A rotary mower deck needs a closed wall around its knives, to keep stones in and to join the top plate to the round skid ring on which the deck slides. Two equal parts make the full circle.

Radii are from the blade's axis, depths from the underside of the top plate.

- Top plate: edge at radius 381.5 mm.
- Skid ring: 8 mm round bar, centre at radius 381.5 mm and depth 84.5 mm.
- Knife tips: radius 370 mm, cutting edge at depth 80.5 mm, speed 93 m/s.
- Loads: struck stones, such as 50 g at tip speed, about 216 J; and the 37 kg deck sliding over humps.
- Wet, acidic clippings.
- 600 parts a year.

Stones set the thickness and the knives set the radius. I take 3 mm S235, rolled to an inside radius of 380 mm. That leaves 10 mm to the knife tips, and puts the wall's middle over the skid ring's centre and the top plate's edge. Half the wall's thickness stands outside the plate and leaves a step for the weld.

The wall is 80.5 mm high, so it ends on the crown of the ring, and the ring carries the closure on below the knives. There is no discharge opening. Clippings are cut again and fall out underneath.

Each half starts as a plain laser-cut strip about 1.2 m long. That is easier to handle and roll true than one of 2.4 m, at the cost of a second upright weld. Powder coating follows welding. Whether 3 mm stops the 216 J stone is still to be tested.

The part in FreeCAD (millimetres):

```python
"""Deck skirt. One half. The deck mulches: it is closed all round to 8 mm below the knives, and the clippings fall out underneath.

The origin is on the blade's axis at ground level, with z up and the deck at its middle height; the top plate's underside, from which the brief measures depths, is at z = 150.5."""

import FreeCAD as App
import Part
from FreeCAD import Vector

SHEET = 3
CUT_D = 740
DECK_R = CUT_D / 2 + 10
DECK_BOTTOM = 62
DECK_TOP = 153
DECK_T = 2.5
SKID_D = 8
TAB_BITE = 0.04


low = DECK_BOTTOM + SKID_D - TAB_BITE
height = DECK_TOP - DECK_T - low
base, up = Vector(0, 0, low), Vector(0, 0, 1)
skirt = Part.makeCylinder(DECK_R + SHEET, height, base, up, 180)
skirt = skirt.cut(Part.makeCylinder(DECK_R, height, base, up))

result = skirt
Part.show(result)
```
